- Closes the front of an outdoor robot's welded hull against rain, and meets obstacles that pass between its tracks. Two a year.
- Datum: y to the rear from the turret axis, z up from the ground, in mm.
- It fits between two side sheets whose inner faces are 387 apart. They are cut to whatever profile it takes.
- The floor sheet begins at y −255, with its underside at z 130.
- A deck frame rests on the hull's top at z 369; its front edge is at y −320.
- A Ø25 bar crosses the hull at y −408, z 316, and must stay inside.
- A driving camera looks forward from the middle, about 280 up. It has an M22 barrel, a Ø32 front flange and 32 of depth behind the wall.

The hull is welded, so one folded strip of 1.5 mm mild steel closes the whole front, with seams only at its edges.

Four bends make the profile. A lip at z 369 runs back under the deck frame to y −298. A facet falls from its front edge to a flat front at y −440; the facet clears the cross bar by 6.6 mm and the front by 18 mm. The front is 90 mm tall and upright, so the camera's flange seats squarely round its 22.3 mm hole at z 281.

Below it the sheet slopes back at 34° to the floor, so an obstacle slides under the hull and does not catch it. A last flat of 30 mm meets the floor sheet at y −255 for a butt weld. All bends have the same 2 mm inside radius, for one tool.

The part in build123d (millimetres):

```python
"""Nose."""

import math
from build123d import *

HULL_X = 195
HULL_T = 1.5
HULL_R = 2
HULL_IN = HULL_X - HULL_T
FLOOR_Z = 130
HULL_TOP = 369
SEAM_Y = -255
NOSE = [(-325, HULL_TOP), (-440, 326), (-440, 236), (-285, FLOOR_Z)]
FRONT_LIP_Y = -298
CAMERA_Z = 281
PANEL_HOLE = 22.3


def sin(angle):
    return math.sin(math.radians(angle))


def cos(angle):
    return math.cos(math.radians(angle))


def heading(a, b):
    return math.degrees(math.atan2(b[1] - a[1], b[0] - a[0]))


def polar(r, angle, centre=(0, 0)):
    return centre[0] + r * cos(angle), centre[1] + r * sin(angle)


def facing(point, way):
    return Plane(point, z_dir=way).location


def face_of(edges):
    return Face(Wire(edges))


def turn_at(a, b, c):
    return (heading(b, c) - heading(a, b) + 180) % 360 - 180


def strip(start, way, moves, t):
    """The section of a bent sheet that lies t to the left of a path of straights (length) and bends (radius, angle)."""
    left = lambda point, angle: polar(t, angle + 90, point)
    edges, here = [Edge.make_line(start, left(start, way))], start
    for move in moves:
        if isinstance(move, tuple):
            side = math.copysign(90, move[1])
            ways = [way + move[1] * k / 2 for k in range(3)]
            points = [polar(move[0], w - side, polar(move[0], way + side, here)) for w in ways]
            edges += [Edge.make_three_point_arc(*points), Edge.make_three_point_arc(*map(left, points, ways))]
            here, way = points[2], ways[2]
        else:
            end = polar(move, way, here)
            edges += [Edge.make_line(here, end), Edge.make_line(left(here, way), left(end, way))]
            here = end
    face = face_of(edges + [Edge.make_line(here, left(here, way))])
    return face if face.normal_at().Z > 0 else -face


def folded(points, t, radius):
    """The section of a sheet that is folded at corners, with that inside radius, and lies to their left."""
    moves, used = [], 0
    for a, b, c in zip(points, points[1:], points[2:]):
        turn = turn_at(a, b, c)
        r = radius + t * (turn > 0)
        back = r * abs(sin(turn / 2) / cos(turn / 2))
        moves, used = moves + [math.dist(a, b) - used - back, (r, turn)], back
    return strip(points[0], heading(*points[:2]), moves + [math.dist(*points[-2:]) - used], t)


DOWN = (Align.CENTER, Align.CENTER, Align.MAX)


def holes(places, d, depth=None):
    """Holes from each place down its z axis; without a depth, right through."""
    with Locations(*places):
        if depth:
            Cylinder(d / 2, depth, align=DOWN, mode=Mode.SUBTRACT)
        else:
            Hole(d / 2)


CAMERA_AT = facing((0, NOSE[1][0], CAMERA_Z), (0, -1, 0))

with BuildPart() as nose:
    extrude(Plane.YZ * folded([(FRONT_LIP_Y, HULL_TOP), *NOSE, (SEAM_Y, FLOOR_Z)], HULL_T, HULL_R), HULL_IN, both=True)
    holes([CAMERA_AT], PANEL_HOLE, HULL_T)

result = nose.part
```
